On the back of a powered glove, one plate must carry two opening wires from their sheaths to the index and middle finger straps.

Take the point midway between the front ends of the two sheath ferrules as datum, x toward the fingers, y toward the thumb. Heights are from the wrist straps' outer face.
- Sheath ferrules: y ±4.5, starting at x = 0 and running rearward; 3.4 mm across and 6 long, then a flange 4.6 x 0.8. The sheaths are 2.6 mm across and end 1.2 mm behind the ferrules' fronts.
- Wrist straps underneath: x 17 to 37 and -17 to 3.
- Hand band underneath at x = 80, 5.5 mm lower.
- Two metal buttons at x = 80, y = 28 and 12.5. Their feet are 8 mm across, and the band they hook must lie 4.7 mm above the feet's undersides.
- Finger straps start at x = 92, y = 39 and 13, splayed 4 and 6 degrees toward the little finger. Each has a tongue 7.8 wide, 1.5 thick and 5 long on the skin side. That side lies 6.5 mm lower than the wrist straps' outer face, and the straps are rolled 5 and 3 degrees, which turns the fingers' pads toward the little finger.

Each sheath pushes forward with 45 N, or 90 N if a finger is held. Yearly need: 100.

The plate bends with the hand and lies on skin and straps, so it is cast in silicone, with ferrules and their bar, buttons and PTFE wire tubes laid in the mould. The sheet is 2.5 mm thick and drops 5.5 mm between wrist and hand band.

A 3.2 mm rib surrounds each 1.5 mm tube on its curve from the wrist to its finger. From 2 mm ahead of the ferrules the sheet grows to 3.8 mm, and surrounds an aluminium bar that holds both ferrules. Behind each ferrule, silicone in the bar's bore and a 5.6 mm round sleeve at the plate's end carry on the support, so each sheath is held for about 18 mm. The bores are filled with silicone as the bar is laid in the mould, so that no air stays in them.

Without the bar, a ferrule's end faces would bear on 14.9 mm2 of silicone, so 45 N would give 3 MPa and a held finger 6 MPa. Cast silicone doubles its length at about 1 MPa and tears at some 5 to 8, so a held finger could drive a ferrule forward through the plate. The bar is cast in with both ferrules: 16 mm wide, 17 long and 5.8 high, from x = 0 rearward and flush with the skin side, bored 3.4 for the ferrules and, from 6 mm behind its front, 4.7 for their flanges, which push on the step between. Its width leaves 1.2 mm of silicone at the plate's thumb edge, and its upright corners are rounded by 1.5 mm, so that they don't start a tear. It stands 2 mm out of the sheet, and its long edges there are rounded by 2 mm, for a hand that rests on its back.

Glued to the rear wrist strap over 270 mm2, the bar holds 90 N from both sheaths together at 0.33 MPa. The held finger's sheath alone pushes 4.5 mm off the bar's middle, and that twist of 405 N mm brings the shear at the worst corner to 0.65 MPa. The push also runs 2.9 mm above the strap, and so lifts the bar's rear edge with 0.35 MPa. Together they pull at that corner with 0.84 MPa; silicone adhesive on primed aluminium bears 1 MPa or more. This bond is the place to watch for creep.

At the buttons a pad brings the thickness to 4.7 mm, where the band has to lie. The finger straps' tongues fit rebates in the skin side, 9.6 mm wide, which leaves room for adhesive. The sheet steps up there to pass over the hand band, so the rebates are about 1.4 mm deep in front but 0.5 at the rear, where a tongue stands 1 mm proud.

The part in CadQuery (millimetres):

```python
"""Back plate. Origin in the wrist, fingers toward -x, thumb toward +y, palm toward +z, so the plate's outside faces -z.
The brief's datum lies at x = 20, y = -3, and its zero height at z = -21."""

import math
import cadquery as cq

LINER_D = 1.5
STOP_D = 3.4
STOP_L = 6
STOP_FLANGE_D = 4.6
STOP_FLANGE_T = 0.8
STOP_BORE = 2.65

# knuckle: place of the first joint
# splay: toward the little finger
# twist: the arch of the palm turns the finger's pad toward the little finger
# lead: from the back plate to the knuckle
FINGERS = {"Index": dict(knuckle=(-81, 34, -4), splay=4, twist=5, lead=9),
           "Middle": dict(knuckle=(-84, 8.5, -4), splay=6, twist=3, lead=12)}
JOINT_R = 10.5  # the finger's radius at the knuckle
STRAP_T = 3
BRIDGE_W = 8
END_LAP = 5
BAND_T = 2
BAND_X = -60
RING_D = 14.5
BACK_STUD_Y, BACK_STUD = (25, 9.5), dict(foot=8, shank=5.8, head=9.5, foot_t=0.8, head_t=1.2)  # the hand band buttons on here
PLATE_T, RIB_D, RIB_Z, PLATE_END = 2.5, 3.2, 2.9, 39
PAD_X, PAD_T, SLEEVE_D, STOP_X, STUD_PAD_T = 18, 3.8, 5.6, 20, 4.7
STOP_BAR, STOP_BAR_R, STOP_BAR_BORE = (17, 16, 5.8), 1.5, 4.7  # the aluminium bar that holds both sheath stops: length, width and height, its upright corners, and its bores from the flanges rearward
CRADLE_D, PIN_MARK_D = 2.4, 1.3  # what the pins that hold a liner in the mould leave, under it and over it
BACK_RISE = [(-78, -14.5), (-73, -14.5), (-67, -15.5), (-52, -15.5), (-18, -21), (42, -21)]
BACK_TIE = -68.5
TIE_W = 1.8
BACK_PROPS = (-46, -24, -2)
BACK_EDGES = ([(-70, 39.5), (-65, 36), (-54, 33), (-38, 25), (-20, 13), (-3, 8), (PLATE_END, 7)],
              [(-70, -2), (-55, -3), (-30, -9), (-10, -11.8), (PLATE_END, -12.6)])
BACK_CHANNELS = {"Index": [(BAND_X, 31), (-40, 20), (-20, 8), (0, 2.3), (18, 1.5), (STOP_X, 1.5)],
                 "Middle": [(BAND_X, 4.3), (-40, -0.5), (-20, -5), (0, -7.2), (18, -7.5), (STOP_X, -7.5)]}


def row_before(rows, x):
    """The index of the row (x, value) that begins the run in which x lies."""
    return min(max(sum(r[0] <= x for r in rows) - 1, 0), len(rows) - 2)


def smooth(rows, x):
    """The value at x on a curve that passes through the rows (x, value) and never overshoots them."""
    rates = [(b[1] - a[1]) / (b[0] - a[0]) for a, b in zip(rows, rows[1:])]
    slopes = [rates[0], *(2 * p * q / (p + q) if p * q > 0 else 0 for p, q in zip(rates, rates[1:])), rates[-1]]
    k = row_before(rows, x)
    h = rows[k + 1][0] - rows[k][0]
    t = (x - rows[k][0]) / h
    return (1 + 2 * t) * (1 - t) ** 2 * rows[k][1] + t * t * (3 - 2 * t) * rows[k + 1][1] + h * t * (1 - t) * ((1 - t) * slopes[k] - t * slopes[k + 1])


def spaced(a, b, count):
    return [a + (b - a) * k / (count - 1) for k in range(count)]


def tube(path, d, seam=-1):
    """A round rod along a curve that never runs upright."""
    wires = []
    for t in spaced(0, 1, 36):
        along = path.tangentAt(t)
        x_dir = along.cross(cq.Vector(0, 0, seam)).cross(along)
        wires.append(cq.Workplane(cq.Plane(path.positionAt(t), x_dir, along)).circle(d / 2).val())
    return cq.Solid.makeLoft(wires)


def turned(outline):
    """A solid of revolution about z, from its outline (radius, z)."""
    return cq.Workplane("XZ").polyline(outline).close().revolve(360, (0, 0, 0), (0, 1, 0)).val()


def finger_base(name):
    f = FINGERS[name]
    return cq.Location(f["knuckle"], (0, 0, 1), f["splay"]) * cq.Location((0, 0, 0), (1, 0, 0), f["twist"])


def rise(rows, x):
    """The height of a plate's skin side: level runs, and S curves between them."""
    k = row_before(rows, x)
    t = (x - rows[k][0]) / (rows[k + 1][0] - rows[k][0])
    return rows[k][1] + (rows[k + 1][1] - rows[k][1]) * t * t * (3 - 2 * t)


def layer(rows, lift):
    """All that lies between a plate's skin side and the same surface lift higher."""
    outline = rows + [(x, z + lift) for x, z in reversed(rows)]
    section = cq.Workplane("XZ").moveTo(*outline[0])
    for (xa, za), (xb, zb) in zip(outline, outline[1:]):
        third = (xb - xa) / 3
        if za == zb or xa == xb:
            section = section.lineTo(xb, zb)
        else:
            section = section.bezier([(xa, za), (xa + third, za), (xb - third, zb), (xb, zb)])
    return section.close().extrude(70, both=True)


def channel(points, rows, up, beyond=0):
    """A liner's curve in a plate; up is the way out from the skin."""
    xs = spaced(points[0][0] - beyond, points[-1][0] + beyond, 32)
    spots = [cq.Vector(x, smooth(points, x), rise(rows, x) + up * RIB_Z) for x in xs]
    tangents = [(spots[1] - spots[0]).normalized(), (cq.Vector(*points[-1]) - cq.Vector(*points[-2])).normalized()]
    return cq.Edge.makeSpline(spots, tangents=tangents)


def strap_start(name, v=0, past=0):
    place = finger_base(name) * cq.Location((FINGERS[name]["lead"] + past, v, -JOINT_R - STRAP_T / 2))
    return place.toTuple()[0]


def back_channel(name, beyond=0):
    start = strap_start(name, 0, -0.4)
    return channel([(start[0], start[1]), *BACK_CHANNELS[name]], BACK_RISE, -1, beyond)


def stop_places():
    """The two sheath stops in the back plate."""
    return [cq.Location(back_channel(name).endPoint(), (0, 1, 0), 90) for name in FINGERS]


def spot_at(path, x):
    """The point of a liner's curve at x."""
    low, high = 0, 1
    for _ in range(30):
        middle = (low + high) / 2
        if path.positionAt(middle).x < x:
            low = middle
        else:
            high = middle
    return path.positionAt(low).toTuple()


def stop_room():
    """What a sheath stop and its sheath take up in a plate."""
    return turned([(0, 0), (STOP_D / 2, 0), (STOP_D / 2, STOP_L), (STOP_FLANGE_D / 2, STOP_L), (STOP_FLANGE_D / 2, STOP_L + STOP_FLANGE_T),
                   (STOP_BORE / 2, STOP_L + STOP_FLANGE_T), (STOP_BORE / 2, PLATE_END - STOP_X), (0, PLATE_END - STOP_X)])


def sleeve():
    """The thick rib round a sheath's end."""
    r, start = SLEEVE_D / 2, PAD_X - STOP_X + 0.3
    return turned([(0, start), (r - 1, start), (r, start + 1.5), (r, PLATE_END - STOP_X), (0, PLATE_END - STOP_X)])


def stop_bar_room():
    """What the bar round both sheath stops takes up in the plate. Behind the stops, silicone fills its bores."""
    length, width, height = STOP_BAR
    middle = sum(points[-1][1] for points in BACK_CHANNELS.values()) / 2
    r, start = STOP_BAR_BORE / 2, STOP_L + STOP_FLANGE_T
    room = (
        cq.Workplane("XY", origin=(STOP_X + length / 2, middle, rise(BACK_RISE, STOP_X) - height))
        .box(length, width, height + 1, centered=(True, True, False))  # open to the skin side, where the bar is glued to the rear wrist strap
        .edges("|Z").fillet(STOP_BAR_R)
    )
    for place in stop_places():
        room = room.cut(turned([(0, start), (r, start), (r, length + 1), (0, length + 1)]).moved(place))
    return room


def back_stud_places():
    return [cq.Location((BAND_X, y, rise(BACK_RISE, BAND_X)), (1, 0, 0), 180) for y in BACK_STUD_Y]


def back_plate_form():
    thumb_side, far_side = BACK_EDGES
    tabs = [strap_start(name, v, past)[:2] for name in FINGERS for v, past in ((BRIDGE_W / 2 + 0.7, 2), (BRIDGE_W / 2, 0), (-BRIDGE_W / 2, 0), (-BRIDGE_W / 2 - 0.7, 2))]
    blank = (
        cq.Workplane("XY")
        .spline(thumb_side)
        .lineTo(*far_side[-1])
        .spline(far_side[::-1])
        .polyline([far_side[0], *reversed(tabs[1:])])
        .close()
        .extrude(-40)
    )

    plate = layer(BACK_RISE, -PLATE_T)
    plate = plate.union(
        cq.Workplane("XY", origin=(PAD_X, 0, rise(BACK_RISE, PAD_X) - PAD_T))
        .box(30, 40, PAD_T, centered=(False, True, False))
    )
    for name in FINGERS:
        plate = plate.union(cq.Workplane(obj=tube(back_channel(name, 2), RIB_D, 1)))
    plate = plate.intersect(blank)

    # the hand band's end lies on this pad
    plate = plate.union(
        cq.Workplane("XY", origin=(BAND_X, sum(BACK_STUD_Y) / 2, rise(BACK_RISE, BAND_X) - STUD_PAD_T))
        .box(RING_D - 1, 32, STUD_PAD_T - PLATE_T + 0.2, centered=(True, True, False))
        .edges("|Z").fillet(3)
    )
    tie_y = sum(points[0][1] for points in BACK_CHANNELS.values()) / 2
    plate = plate.union(
        cq.Workplane("XY", origin=(BACK_TIE, tie_y, rise(BACK_RISE, BACK_TIE) - 1 - RIB_Z))
        .box(TIE_W, BACK_CHANNELS["Index"][0][1] - BACK_CHANNELS["Middle"][0][1], RIB_Z, centered=(True, True, False))
    )
    for place in stop_places():
        plate = plate.union(cq.Workplane(obj=sleeve().moved(place)))

    for name in FINGERS:  # each strap's root is bonded into a rebate
        rebate = (
            cq.Workplane("XY", origin=(FINGERS[name]["lead"] - 1, 0, -JOINT_R - STRAP_T / 2))
            .box(END_LAP + 1, BRIDGE_W + 1.6, 1.5 * STRAP_T, centered=(False, True, False))
        )
        plate = plate.cut(rebate.val().moved(finger_base(name)))

    # the mould's pins at each liner: a cradle from the skin side, and a pin from outside
    for path in map(back_channel, FINGERS):
        for x in BACK_PROPS:
            spot = cq.Workplane("XY", origin=spot_at(path, x))
            plate = plate.cut(spot.workplane(offset=0.3).circle(CRADLE_D / 2).extrude(RIB_Z + 0.7))
            plate = plate.cut(spot.circle(PIN_MARK_D / 2).extrude(-RIB_D))
    return plate


def back_stud_outline():
    s = BACK_STUD
    under = STUD_PAD_T + BAND_T
    return [(0, 0), (s["foot"] / 2, 0), (s["foot"] / 2, s["foot_t"]), (s["shank"] / 2, s["foot_t"]), (s["shank"] / 2, under), (s["head"] / 2, under),
            (s["head"] / 2, under + s["head_t"] - 0.5), (s["head"] / 2 - 0.5, under + s["head_t"]), (0, under + s["head_t"])]


def make_back_stud():
    return turned(back_stud_outline())


plate = back_plate_form().cut(stop_bar_room())
for place in stop_places():
    plate = plate.cut(stop_room().moved(place))
for name in FINGERS:
    plate = plate.cut(tube(back_channel(name), LINER_D))
for place in back_stud_places():
    plate = plate.cut(make_back_stud().moved(place))

result = plate
```
